Last link of a six-axis arm: it carries the tool on the output of the final wrist joint.

Datum is the joint's parting plane. The output's spigot, 86.94 across, reaches 9 past it toward the tool. It has twelve M3 threads 4.75 past the plane, at 15° and every 30°, and a 4 mm dowel hole at 0°. The joint's housing is 97 across.

The tool face must lie 34 from the plane and follow ISO 9409-1-50-4-M6: 63 across, four M6 on a 50 circle at 45°, a 31.5 pilot and a 6 mm dowel at 0° on the same circle. The tool's pilot is 5 long, its dowel enters 8 and its screws 10.

Payload is 10 kg. If someone forces the wrist, its brake slips at 80 N·m. 80 pieces a year, indoors.

Everything but the holes is round about one axis, so the flange is turned from 6061 bar, then drilled, tapped and reamed, and anodised.

At the joint end a socket of 87 bore takes the spigot. Its floor lies 9 past the plane and its rim 0.5, so it is 8.5 deep; its 5 mm wall holds twelve countersunk M3 screws and the dowel. At the tool end the standard's 63 diameter runs for 7, then the outside widens to 97 by 19 from the tool face.

The plate behind the tool face is 18 thick. The M6 threads run right through it, so the screws' 10 mm is always in full thread. The pilot recess is 6 deep for a 5 mm pilot, so the faces meet first. The dowel hole is 9 deep.

If the dowel alone took 80 N·m at 25 mm, it would bear 3,200 N, or 67 MPa over 6 × 8. The aluminium stands that without help from the screws.

CAD program (build123d, mm):

```python
"""Tool flange."""

import math
from dataclasses import dataclass
from build123d import *

CLEAR = {3: 3.4, 4: 4.5, 5: 5.5, 6: 6.6, 8: 9, 12: 13.5}
SUNK_HEAD = {3: 6.72, 4: 8.96, 5: 11.2, 12: 26.88}
LEAD_IN = 0.5


@dataclass(frozen=True)
class Board:
    """A joint's servo drive, with the motor's plug on three leads that are soldered into it"""

    name: str
    d: float
    amps: int  # peak, in a phase
    plug: str
    leads_y: float
    plug_pitch: float
    lead_hole: float
    plug_size: tuple  # both halves, mated
    lead: float
    release: bool  # its brake can be lifted from the stand's buttons


WRIST_BOARD = Board("Wrist board", d=80, amps=10, plug="MR30", leads_y=35.7, plug_pitch=3.5, lead_hole=1.6, plug_size=(11.6, 18, 5.2), lead=2, release=False)


@dataclass(frozen=True)
class Size:
    """One size of joint. z runs along its axis from the parting line at the output to the cap; the stub points along +x."""

    name: str
    d: float  # housing and stub
    wall: float
    stub_z: float
    stub_x: float  # to the parting line of the next link
    seam_z: float  # middle of the slanted seam under the cap
    top: float
    socket: float  # bore of the stub
    spigot: float  # how far a spigot enters it
    screw: int  # thread of the radial screws and of those through the reducer's flange
    radial_l: int
    dowel: tuple  # diameter, length
    plate: float  # output flange
    frame: int  # strain wave unit
    ratio: int
    flange_d: float
    flange_t: float
    flange_pcd: float
    flange_screw_l: int
    body_d: float
    body_l: float
    out_l: float
    out_d: float
    out_pcd: float
    out_screws: tuple  # count, thread, length
    out_dowel: tuple  # diameter and length of two diamond pins between these, where friction alone won't hold the brake's torque
    shaft_d: float
    bore: float
    in_d: float
    in_pcd: float
    in_screw: tuple  # thread, length
    stator_d: float  # frameless motor
    stack: float
    winding: float
    gap_d: float
    rotor_bore: float
    can_wall: float
    brake_l: float
    pillars: tuple  # under and over the board
    board: Board
    notch: tuple  # in the can, for the motor's plug: width, and where it begins
    guard_z: tuple  # tapped holes for a guard, on both sides of the barrel

    r = property(lambda j: j.d / 2)
    seat = property(lambda j: j.plate + j.out_l)
    ledge = property(lambda j: j.seat + CAN_FLANGE)
    ledge_end = property(lambda j: j.ledge + 2.4 * j.screw)
    can_d = property(lambda j: j.body_d + 2 * j.can_wall)
    input_end = property(lambda j: j.seat + j.body_l + INPUT_L)
    stack_z = property(lambda j: j.input_end + MAGNET_OVER)
    hub_end = property(lambda j: j.input_end + j.in_screw[1] - 5)
    leads_z = property(lambda j: j.stack_z + j.stack + j.winding)
    bearing_z = property(lambda j: max(j.hub_end + j.in_screw[0] + 1, j.leads_z + 2))
    can_end = property(lambda j: j.bearing_z + REAR_BEARING_W + WAVE_ROOM + CAN_LIP)
    board_z = property(lambda j: j.can_end + BRAKE_EAR + j.pillars[0])
    post_z = property(lambda j: j.board_top + j.pillars[1])
    can_r = property(lambda j: j.stator_d / 2 + 2.5)
    shaft_end = property(lambda j: j.board_z - RING_GAP)
    board_top = property(lambda j: j.board_z + BOARD_T)
    ring_z = property(lambda j: j.board_top + RING_GAP)
    tube_end = property(lambda j: j.ring_z + RING_T + RING_HUB)


SMALL = Size("Small", d=97, wall=4, stub_z=58, stub_x=58, seam_z=97, top=132, socket=87, spigot=9, screw=3, radial_l=10, dowel=(4, 10), plate=6,
             frame=20, ratio=100, flange_d=90, flange_t=8, flange_pcd=84, flange_screw_l=20, body_d=74, body_l=25.5, out_l=19, out_d=62, out_pcd=46,
             out_screws=(8, 4, 12), out_dowel=(), shaft_d=26, bore=21, in_d=34, in_pcd=27.5, in_screw=(3, 20),
             stator_d=70, stack=10, winding=5, gap_d=51, rotor_bore=40, can_wall=2, brake_l=14, pillars=(20, 15), board=WRIST_BOARD, notch=(16, 25), guard_z=(38, 86))
PARTING = 0.5  # each housing stands back this far from a parting line
RADIAL_SCREWS, HEAD_SINK = 12, 0.2
INPUT_L = 7
CAN_FLANGE = 4
MAGNET_OVER = 2
REAR_BEARING_W = 7
WAVE_ROOM, CAN_LIP = 1.5, 1  # its outer ring floats in the can, against a wave washer
BRAKE_EAR = 2
RING_T = 2
RING_HUB = 4.7
RING_GAP = 1.3
BOARD_T = 1.6
TOOL_L, TOOL_D, TOOL_PILOT, TOOL_PCD, DOWEL_HOLE = 34, 63, 31.5, 50, 9  # ISO 9409-1-50-4-M6
PILOT_DEPTH = 6


def frame(origin, x, z):
    return Location(Plane(origin, x, z))


def polar(r, angle):
    return r * math.cos(math.radians(angle)), r * math.sin(math.radians(angle))


def bolt_circle(pcd, count, z=0, start=0, down=False):
    return [Pos(*polar(pcd / 2, start + k * 360 / count), z) * Rot(180 * down, 0, 0) for k in range(count)]


def outward(r, z, angle):
    """A place beside the z axis that looks outward."""
    return Rot(0, 0, angle) * frame((r, 0, z), (0, 1, 0), (1, 0, 0))


def radial(r, z):
    return [outward(r, z, (k + 0.5) * 360 / RADIAL_SCREWS) for k in range(RADIAL_SCREWS)]


def socket_screws(j):
    """Heads of the radial screws of a socket that opens along +z, with its parting line at z = 0."""
    return radial(j.r - HEAD_SINK, -(j.spigot + PARTING) / 2)


def socket_dowel(j):
    """The reamed dowel between two of the screws: it clocks the links, and so fixes each axis's zero."""
    return outward(j.r - HEAD_SINK, -(j.spigot + PARTING) / 2, 0)


def socket_holes(j):
    """Drills the socket that stands at the present location."""
    with Locations(*socket_screws(j)):
        sunk_hole(j.screw, j.r - j.socket / 2 + 0.5)
    with Locations(socket_dowel(j)):
        Hole(j.dowel[0] / 2, j.r - j.socket / 2 + 0.5)


def section(points, plane=Plane.XZ):
    """A closed outline. A third number is the radius of the arc that leads to that point, positive for clockwise."""
    with BuildSketch(plane) as sketch:
        with BuildLine():
            for a, b in zip(points, points[1:] + points[:1]):
                RadiusArc(a[:2], b[:2], b[2]) if len(b) > 2 else Line(a[:2], b[:2])
        make_face()
    return sketch.sketch


def sunk_hole(d, depth):
    CounterSinkHole(CLEAR[d] / 2, SUNK_HEAD[d] / 2, depth, 90)


def socket_profile(j, z, way=1):
    """(r, z) from the outside of a socket over its mouth to the foot of its bore; z is its parting line."""
    face, bore = z - way * PARTING, j.socket / 2
    return [(j.r, face - way * LEAD_IN), (j.r - LEAD_IN, face), (bore + LEAD_IN, face), (bore, face - way * LEAD_IN), (bore, z - way * j.spigot)]


def tool_flange_profile():
    """The parting line is at z = TOOL_L, the tool face at z = 0."""
    pilot, floor = TOOL_PILOT / 2, TOOL_L - SMALL.spigot
    return [(pilot + LEAD_IN, 0), (TOOL_D / 2 - LEAD_IN, 0), (TOOL_D / 2, LEAD_IN), (TOOL_D / 2, 7), (SMALL.r - 4, 13), (SMALL.r, 19), *socket_profile(SMALL, TOOL_L),
            (SMALL.socket / 2 - 6, floor), (SMALL.socket / 2 - 6, 18), (pilot - 3, 18), (pilot - 3, PILOT_DEPTH), (pilot, PILOT_DEPTH), (pilot, LEAD_IN)]


with BuildPart() as flange:
    revolve(section(tool_flange_profile()))
    with Locations(*bolt_circle(TOOL_PCD, 4, 0, 45)):
        Hole(3, 19)
    with Locations((TOOL_PCD / 2, 0)):  # dowel
        Hole(3, DOWEL_HOLE)
    with Locations((0, 0, TOOL_L)):
        socket_holes(SMALL)

result = flange.part
```
